The table clamp on our rotary table is an M10 screw with a lever, pushing a wedge. This bush is the screw's nut. Fitters must also be able to use it to choose the angle at which the lever comes tight, and then fix it there.

It sits in a cast-iron rib. From the rib's front face, the hole is threaded M20 × 1 for 21.5 mm and continues at 19 mm diameter to 29 mm. An M4 thread enters from the side, 24 mm behind the face, for a set screw.

The wedge's rear end stands 30 mm behind the face when locked and must be able to draw back 3 mm. The screw pushes with 8.2 kN, and its thread then turns on the bush with about 7 N m. Nothing may stand out of the rib's face. Coolant reaches it. We build 300 tables a year, with one bush in each.

A bush threaded inside and out does both jobs. The inner thread has a pitch of 1.5 mm and the outer 1 mm, so one turn of the bush shifts the lever's tight position by a third of a turn.

It is turned from C45 and blackened. It is 23 mm long and can start anywhere from 1 to 4 mm in, which keeps it below the rib's cast face. Its inner end then lies at 24 to 27 mm and stops the wedge after 3 to 6 mm of return. At 6 mm, the wedge's tip would just leave the shoe that it presses, and the shoe could turn. The wedge's designer is therefore asked to make the tip 2 mm longer.

The outer thread covers the first 16 mm. The last 7 mm is a plain 18.5 mm nose. The M4 set screw bears there, so it can't bruise the thread, and it holds at any angle.

The room to set it decides its length. A free choice of lever angle takes three turns, or 3 mm of travel. A 26 mm bush that starts 1 mm in can move out by only that 1 mm before it stands out of the face, and each turn inwards takes 1 mm from the wedge's return. At 23 mm, the bush has all three turns.

The set screw must meet the nose at every setting. At 24 mm behind the face, it would sit half off the nose's end when the bush starts 1 mm in. The rib's designer is therefore asked to move the M4 hole from 24 to 22 mm, and to leave the M20 thread 21.5 mm deep, since the bush's thread reaches 20 mm.

Under load the bush stays put by itself: its outer thread resists with 8.2 kN × 9.7 mm × 0.155 = 12 N m against the screw's 7 N m. The set screw only guards the setting when the clamp is slack.

Two 2.5 mm holes in the front face, 14.4 mm apart, take a pin spanner. Its pins must be 7 mm long, to reach them when the bush starts 4 mm in.

CAD program (OpenSCAD, mm):

```openscad
// Clamp bush. The nut of the clamp screw. Turning it sets where the lever locks.

$fn = 96;
eps = 0.01;

// From the rib's face, at the deepest setting. The bush can stand up to 3 mm further out.
CLAMP_BUSH_Z = [-27, -4];
CLAMP_BUSH_NOSE = 18.5;
CLAMP_BUSH_BORE = 10;
CLAMP_BUSH_D = 20;
NOSE_CHAMFER = 0.5;
TOP_CHAMFER = 0.7;

// The rib's M4 hole, behind the face. The thread stops short of it at every setting.
CLAMP_LOCK = 22;

SPANNER_R = 7.2;
SPANNER_D = 2.5;
SPANNER_DEPTH = 4;

CLAMP_BUSH_THREAD = [2 - CLAMP_LOCK, CLAMP_BUSH_Z[1]];

low = CLAMP_BUSH_Z[0];
high = CLAMP_BUSH_Z[1];

module turned_body() {
    rotate_extrude()
        polygon([
            [CLAMP_BUSH_BORE / 2, low],
            [CLAMP_BUSH_NOSE / 2 - NOSE_CHAMFER, low],
            [CLAMP_BUSH_NOSE / 2, low + NOSE_CHAMFER],
            [CLAMP_BUSH_NOSE / 2, CLAMP_BUSH_THREAD[0]],
            [CLAMP_BUSH_D / 2, CLAMP_BUSH_THREAD[0]],
            [CLAMP_BUSH_D / 2, high - TOP_CHAMFER],
            [CLAMP_BUSH_D / 2 - TOP_CHAMFER, high],
            [CLAMP_BUSH_BORE / 2, high]
        ]);
}

module spanner_holes() {
    for (angle = [0, 180])
        rotate([0, 0, angle])
            translate([SPANNER_R, 0, high - SPANNER_DEPTH])
                cylinder(d = SPANNER_D, h = SPANNER_DEPTH + eps);
}

difference() {
    turned_body();
    spanner_holes();
}
```
